- This lever turns with an upright axle and moves the two links that open and close a toy robot's fingers.
- Datum: the axle's axis, at the lever's mid-height.
- Axle: square, 4.4 mm over the flats and 5.8 mm over the corners. It ends 4.9 mm above the datum. The lever is pushed on by hand and must not slip round.
- Link pins: one on each side, 10 mm from the axis, parallel to it. They are 5.8 mm thick and turn freely. The collar (7 mm, 1.8 mm high) is centred 5 mm above the datum. Lips of 6.7 mm catch from 4 mm below it.
- The links' undersides are 5.1 mm above the datum. With the grip fully open, the right link stands at only 16° to the lever.
- Left finger: level with the lever. With the grip shut, its near side runs 9 mm from the axis, at 21° to the lever.
- Torque: up to 0.4 N m at a stall. Swing: 66°.
- Indoors, handled by children. 50,000 a year.

Two link pins at 10 mm on each side of the axle make this a three-hole beam with a square hole in the middle. It is 29.8 mm long and 9.8 mm square, so its top stays 0.2 mm under the links. Its ends are rounded to 4.2 mm, and so clear the left finger by 0.2 mm when the grip is shut.

The square hole is 4.5 mm wide, for an easy start. Along its middle 5.6 mm a crush rib on each flat bites the axle by 0.1 mm, which holds the lever without a screw. Both ends flare by 4°, so the core draws out and the axle finds its way in. There is no cross hole here, so all four flats carry the torque.

At 0.4 N m each link pulls with about 0.4/0.02 = 20 N when it stands square to the lever. That is with the torque shared equally. When a child holds only the right finger, its link takes all of it, and with the grip fully open pulls with 0.4/(0.01 × sin 16°) = 145 N. It pulls about 10 mm above the datum, on a hole that bears 4 mm above and below it, so the hole's upper half takes 145 × 14/8 = 254 N. Beside it 5 mm² of ABS is left, which makes 51 MPa. ABS yields at about 40 MPa, so the lever as drawn does not hold. The cross holes through both pin holes, and the holes in the two ends, must go; neither the axle nor the link pins use them. That leaves 17 mm² beside the hole's upper half, and 15 MPa.

The pin holes are 6 mm, with 7.2 mm counterbores for collar and lips. Pockets between the holes keep the walls even for moulding.

The model, in build123d:

```python
"""Grip lever, along X from its first pin hole, with Z up. The axle's axis, the brief's datum, is at x = 10."""

from functools import cache
from math import radians, tan
from build123d import *

DRAFT = 0.6
GAP = 0.1  # each piece stays this far inside its cell of the grid
RIB, RIB_BITE, RIB_PLAY = 0.4, 0.1, 0.1  # crush ribs hold what a hand pushes together: half their width, what each gives, and the play beside them
PITCH = 10
BEAM = PITCH - 2 * GAP
BEAM_END_R = 4.2
HOLE = 6
HOLE_WAIST, HOLE_SLOPE = HOLE - 0.04, tan(radians(1))  # the drafted holes, at their narrowest
CBORE, CBORE_DEEP = 7.2, 0.9
END_HOLE_DEEP = 3  # opens into the first crossing of holes
KEYED_END_DEEP = 1.3  # only for a beam whose first hole is square; not used in this lever
POCKET_W, POCKET_H, POCKET_DEEP, POCKET_R = 3.2, 7.6, 2.2, 4.5
SLIT_W, SLIT_H = 1, 5
AXLE_FLATS = 4.4
SOCKET_FLATS, SOCKET_R, SOCKET_SEAT, SOCKET_FLARE = AXLE_FLATS + RIB_PLAY, 0.5, 5.6, 4


def drafted(sketch, z0, z1, angle=DRAFT):
    """The sketch stands on z0, and narrows by the draft toward z1."""
    with BuildPart() as body:
        extrude(sketch, amount=abs(z1 - z0), taper=angle)
    return (body.part if z1 > z0 else body.part.mirror(Plane.XY)).moved(Pos(0, 0, z0))


def turned(profile):
    """A profile of (radius, z), revolved about Z."""
    with BuildPart() as body:
        with BuildSketch(Plane.XZ):
            Polygon(*profile, align=None)
        revolve(axis=Axis.Z)
    return body.part


def mirrored(half):
    """Completes a (radius, z) profile about z = 0."""
    return half + [(r, -z) for r, z in reversed(half) if z]


@cache
def face_hole():
    """A counterbored pin hole along Z, drafted from its middle."""
    land = BEAM / 2 - CBORE_DEEP
    return turned(mirrored([(0, PITCH / 2), (CBORE / 2, PITCH / 2), (CBORE / 2, land), (HOLE_WAIST / 2 + land * HOLE_SLOPE, land), (HOLE_WAIST / 2, 0)]))


@cache
def cross_hole():
    """A counterbored pin hole along Y."""
    land = BEAM / 2 - CBORE_DEEP
    return turned(mirrored([(0, PITCH / 2), (CBORE / 2, PITCH / 2), (CBORE / 2, land), (HOLE / 2, land)])).rotate(Axis.X, 90)


@cache
def mouth(deep):
    """A pin hole that goes down from z = 0, counterbored at the top."""
    return turned([(0, GAP), (CBORE / 2, GAP), (CBORE / 2, -CBORE_DEEP), (HOLE / 2, -CBORE_DEEP), (HOLE / 2, -deep), (0, -deep)])


@cache
def pocket():
    """The waisted pockets between two holes on both Z faces, and the slit that joins them."""
    floor = BEAM / 2 - POCKET_DEEP
    with BuildPart() as cutter:
        add(drafted(Face.make_rect(POCKET_W, POCKET_H), PITCH / 2, floor))
        with GridLocations(PITCH, 0, 2, 1):
            add(turned([(0, floor), (POCKET_R - GAP / 5, floor), (POCKET_R - GAP / 5 - POCKET_DEEP * HOLE_SLOPE, PITCH / 2), (0, PITCH / 2)]), mode=Mode.SUBTRACT)
        add(drafted(Face.make_rect(SLIT_W, SLIT_H), floor, 0))
        mirror(about=Plane.XY)
    return cutter.part


def socket_section(more=0):
    with BuildSketch() as section:
        RectangleRounded(SOCKET_FLATS + more, SOCKET_FLATS + more, SOCKET_R + more / 2)
    return section.sketch


@cache
def socket(floor, top):
    """The square hole for an axle, from z = floor to top; a crush rib on each flat grips it near the floor."""
    way = 1 if top > floor else -1
    with BuildPart() as cutter:
        extrude(socket_section(), amount=top - floor)
        with BuildSketch(), PolarLocations(AXLE_FLATS / 2 - RIB_BITE + RIB, 4):
            RegularPolygon(RIB, 4)
        extrude(amount=way * SOCKET_SEAT, mode=Mode.SUBTRACT)
    return cutter.part.moved(Pos(0, 0, floor))


@cache
def through_socket():
    """A square hole that grips in its middle, and flares toward both ends."""
    flare = 2 * tan(radians(SOCKET_FLARE)) * (PITCH - SOCKET_SEAT) / 2
    with BuildPart() as cutter:
        loft([socket_section(more).moved(Pos(0, 0, z)) for z, more in ((-PITCH / 2, flare), (-SOCKET_SEAT / 2, 0))], ruled=True)
        mirror(about=Plane.XY)
        add(socket(-SOCKET_SEAT / 2, SOCKET_SEAT / 2))
    return cutter.part


def end_depths(keyed):
    return KEYED_END_DEEP if keyed == 0 else END_HOLE_DEEP, END_HOLE_DEEP


holes = 3
keyed = 1

span = (holes - 1) * PITCH
ends = (Pos(-BEAM / 2, 0, 0) * Rot(0, -90, 0), Pos(span + BEAM / 2, 0, 0) * Rot(0, 90, 0))
with BuildPart() as beam:
    with BuildSketch(), Locations((span / 2, 0)):
        RectangleRounded(span + BEAM, BEAM, BEAM_END_R)
    extrude(amount=BEAM / 2, both=True)
    with Locations(*[(i * PITCH, 0, 0) for i in range(holes) if i != keyed]):
        add(face_hole(), mode=Mode.SUBTRACT)
        add(cross_hole(), mode=Mode.SUBTRACT)
    for end, deep in zip(ends, end_depths(keyed)):
        add(mouth(deep).moved(end), mode=Mode.SUBTRACT)
    with Locations(*[((i + 0.5) * PITCH, 0, 0) for i in range(holes - 1)]):
        add(pocket(), rotation=(90, 0, 0), mode=Mode.SUBTRACT)
    if keyed is not None:
        with Locations((keyed * PITCH, 0, 0)):
            add(through_socket(), mode=Mode.SUBTRACT)

result = beam.part
```
